A drone's sprayer has a disc spinning at 12,000 rpm under its motor. This part covers the disc's rim from above and leads 15 L a minute of pesticide round the shaft.

Heights are below the motor neck's foot, on the shaft's axis.
- The foot is 35 mm across, with a 12 mm centring hole. Two M3 screws come up from below, 9.5 mm either side of the axis.
- The shaft is 8 mm. No liquid may reach it or the motor.
- A ring 35 mm across, with its jets on a 13.3 mm radius, will close your part from below at 26 mm.
- Liquid arrives by a 10 mm stem with an O-ring, square to the line of the screws. Its axis passes 6 mm down at 49 mm out and slopes 20° downward to the shaft. The stem is 7 mm long; the 12 mm body behind it ends 19.9 mm out.
- The disc's vanes reach 38 mm out and up to 40.4 mm. Don't touch them.
- Let air through.
- 4,000 a year.

Liquid comes in from one side but should leave evenly all round, so the collar holds a ring-shaped gallery, 30.2 mm across and 23.5 mm high. Two posts for the screws narrow it to about 2 mm. A quarter of the flow passes each, at roughly 1.2 m/s, slow enough that the far side is still well fed.

A tube with a 9.4 mm bore stands inside the gallery and keeps the liquid off the shaft, and a 2.5 mm roof keeps it from the motor. An 11.8 mm spigot centres the part in the neck.

Round the collar's foot, four spokes, 4 mm wide, carry a cone 80 mm across, with air gaps between them. Its rim ends 0.9 mm above the vanes.

Glass-filled nylon keeps that gap. Gallery and cone both open downward, so one core forms them in a two-plate mould. The slanted inlet can't be drawn that way; it is drilled and reamed to 10 mm.

The collar's wall alone can't seal the inlet. It is 2.5 mm thick, and at 20° the bore's upper side would end 0.9 mm before its lower side begins, so the O-ring would never have wall all round it. A boss therefore stands round the inlet, 15 mm wide and reaching down to the spokes' underside, with a face square to the stem 19.8 mm out. That gives 3.3 mm of unbroken bore, in which the O-ring must lie; the stem's designer is asked to seat it within 3 mm of the 12 mm body. The boss draws upward with the collar and closes just under a third of one air gap, 8% of all four. Until it is drilled, it is a lump almost 7 mm thick among 2.5 mm walls, in which the nylon can shrink and leave voids. One that opens in the bore could leak past the O-ring, so each bore is looked over after reaming.

If the feet of tube and posts met the ring dry, liquid could seep through to the shaft and up the screws. They get a thin film of liquid gasket when the ring is fitted. The nearest jets lie only 0.1 mm from the posts' feet, so a 2 mm pin clears them before the film sets.

CAD program (build123d, mm):

```python
"""Disc guard. z points up along the shaft's axis; the motor neck's foot lies at z = -384."""

from functools import cache
from math import cos, radians, sin, tan
from build123d import *

WALL = 2.5
NECK_D = 35
NECK_FOOT = -384
GUARD_Z = -408
DISC_D = 80
DISC_Z = -426
FEED_X = 49
ADD = Mode.ADD
CUT = Mode.SUBTRACT
XY = Plane.XY
XZ = Plane.XZ  # its normal is -y
CLEAR = {2.5: 2.9, 3: 3.4, 4: 4.5, 5: 5.5, 6: 6.6, 8: 9}


def slope(angle):
    return tan(radians(angle))


def along(at, direction):
    """A place whose z points that way."""
    return Plane(at, z_dir=direction).location


def bends(corners, r=0, closed=True):
    """Lines and arcs through corners (x, y) or (x, y, radius)."""
    spots, count, arcs = [Vector(*c[:2]) for c in corners], len(corners), []
    for k, here in enumerate(spots):
        radius = corners[k][2] if len(corners[k]) > 2 else r
        if not radius or not closed and k in (0, count - 1):
            arcs.append((here, None, here))
            continue
        back, on = (spots[k - 1] - here).normalized(), (spots[(k + 1) % count] - here).normalized()
        half = radians(back.get_angle(on)) / 2
        reach = radius / tan(half)
        arcs.append((here + back * reach, here + (back + on).normalized() * (radius / sin(half) - radius), here + on * reach))
    edges = []
    for k, (start, middle, end) in enumerate(arcs):
        if middle is not None:
            edges.append(Edge.make_three_point_arc(start, middle, end))
        if (closed or k < count - 1) and (arcs[(k + 1) % count][0] - end).length > 1e-4:
            edges.append(Edge.make_line(end, arcs[(k + 1) % count][0]))
    return Wire(edges)


def outline(corners, r=0):
    return Face(bends(corners, r))


def oblong(w, h, r=0, at=(0, 0)):
    return outline([(at[0] + x * w / 2, at[1] + y * h / 2) for x, y in ((1, -1), (1, 1), (-1, 1), (-1, -1))], r)


def prism(sketch, start, end, plane=XY, draft=0):
    """The sketch drawn from start to end along the plane's normal; with draft it narrows on the way."""
    face = plane.offset(start) * (outline(sketch) if isinstance(sketch, list) else sketch)
    run = plane.z_dir * (end - start)
    face = face if face.normal_at().dot(run) > 0 else -face
    solid = Solid.extrude(face, run)
    walls = [f for f in solid.faces() if abs(f.normal_at().dot(plane.z_dir)) < 0.5]
    return solid.draft(walls, Plane(face.center(), z_dir=run), draft) if draft else solid


def pad(sketch, start, end, plane=XY, draft=0, mode=ADD):
    add(prism(sketch, start, end, plane, draft), mode=mode)


def pocket(sketch, start, end, plane=XY, draft=0):
    pad(sketch, start, end, plane, draft, CUT)


def cone(d, start, end, at=(0, 0), plane=XY, draft=0):
    base = Plane(plane.from_local_coords((*at, start)), z_dir=plane.z_dir * (1 if end > start else -1))
    height = abs(end - start)
    return Solid.make_cone(d / 2, d / 2 - height * slope(draft), height, base) if draft else Solid.make_cylinder(d / 2, height, base)


def boss(d, start, end, spots=((0, 0),), plane=XY, draft=0, mode=ADD):
    add([cone(d, start, end, at, plane, draft) for at in spots], mode=mode)


def bore(d, start, end, spots=((0, 0),), plane=XY, draft=0):
    boss(d, start, end, spots, plane, draft, CUT)


def turned(profile, mode=ADD):
    """A profile of (radius, z) revolved about z."""
    revolve(XZ * outline(profile), Axis.Z, mode=mode)


def hole(at, direction, d, depth, **more):
    return dict(at=tuple(Vector(at)), along=tuple(Vector(direction).normalized()), d=d, depth=depth, **more)


def drill(holes):
    """Drilled, reamed and tapped holes; depths are to the end of the full diameter."""
    for h in holes:
        r, depth = h.get("ream", h["d"]) / 2, h["depth"]
        mouth = [(h["tap"] / 2, 0), (h["tap"] / 2, h["tap_depth"]), (r, h["tap_depth"])] if "tap" in h else [(r, 0)]
        if "countersink" in h:
            mouth = [(h["countersink"] / 2, 0), (r, h["countersink"] / 2 - r)]
        tool = Solid.revolve(XZ * outline([(0, 0), *mouth, (r, depth), (0, depth + 0.6 * r)]), 360, Axis.Z)
        add(along(h["at"], h["along"]) * tool, mode=CUT)


SPRAY_MOTOR_SCREWS = [(0, -9.5), (0, 9.5)]
NECK_PILOT = 12
FEED_FOOT = -386
SPOUT_TILT, SPOUT_STEM = 20, 10
SPOUT_RUN = Plane((FEED_X, 0, FEED_FOOT - 4), x_dir=(0, 1, 0), z_dir=(-cos(radians(SPOUT_TILT)), 0, -sin(radians(SPOUT_TILT))))
GALLERY_R, GALLERY_FOOT, SHAFT_WAY = 15.1, GUARD_Z - 2, 9.4
SPOUT_FACE, SPOUT_BOSS = 31.1, 15  # the inlet's face along the run, 0.1 clear of the spout's body, and its boss's width


def guard_profile():
    r = NECK_D / 2
    return [(0, NECK_FOOT), (r - 0.2, NECK_FOOT), (r + 0.1, GUARD_Z), (28.5, GUARD_Z), (DISC_D / 2 - 0.1, DISC_Z + 3.5), (DISC_D / 2, DISC_Z + 2.5), (DISC_D / 2 - 2.2, DISC_Z + 2.5),
            (27.5, GALLERY_FOOT), (0, GALLERY_FOOT)]


def gallery():
    return cone(2 * GALLERY_R, GALLERY_FOOT, NECK_FOOT - WALL, draft=0.6)


@cache
def guard_moulding():
    """A fixed cone on four spokes over the disc. In its collar a gallery leads the liquid round the shaft's tube; its roof keeps the motor dry."""
    with BuildSketch() as gaps:
        Circle(26.5)
        Circle(NECK_D / 2 + 1, mode=CUT)
        add([Rot(0, 0, a) * oblong(60, 4) for a in (45, 135)], mode=CUT)
    with BuildPart() as p:
        turned(guard_profile())
        for gap in gaps.faces():
            pocket(gap, GUARD_Z, GALLERY_FOOT)
        inlet = prism(oblong(SPOUT_BOSS, SPOUT_BOSS, at=(NECK_D / 2, 0)), GALLERY_FOOT, NECK_FOOT - WALL, draft=0.6)
        add(inlet.split(SPOUT_RUN.offset(SPOUT_FACE), Keep.TOP))  # square to the stem, so that its O-ring has wall all round
        add(gallery(), mode=CUT)
        boss(SHAFT_WAY + 4.6, NECK_FOOT - WALL, GALLERY_FOOT, draft=0.6)
        boss(6.8, NECK_FOOT - WALL, GALLERY_FOOT, SPRAY_MOTOR_SCREWS, draft=0.6)  # liquid gasket seals the feet of tube and posts to the ring
        boss(NECK_PILOT - 0.2, NECK_FOOT, NECK_FOOT + 2)
        bore(SHAFT_WAY, NECK_FOOT + 2, GALLERY_FOOT, draft=-0.55)
        bore(CLEAR[3] - 0.1, NECK_FOOT, GALLERY_FOOT, SPRAY_MOTOR_SCREWS, draft=-0.55)
    return p.part


GUARD_INLET = hole(SPOUT_RUN.offset(30).origin, SPOUT_RUN.z_dir, SPOUT_STEM - 0.2, 8.5, ream=SPOUT_STEM)

with BuildPart() as p:
    add(guard_moulding())
    drill([GUARD_INLET])

result = p.part
```
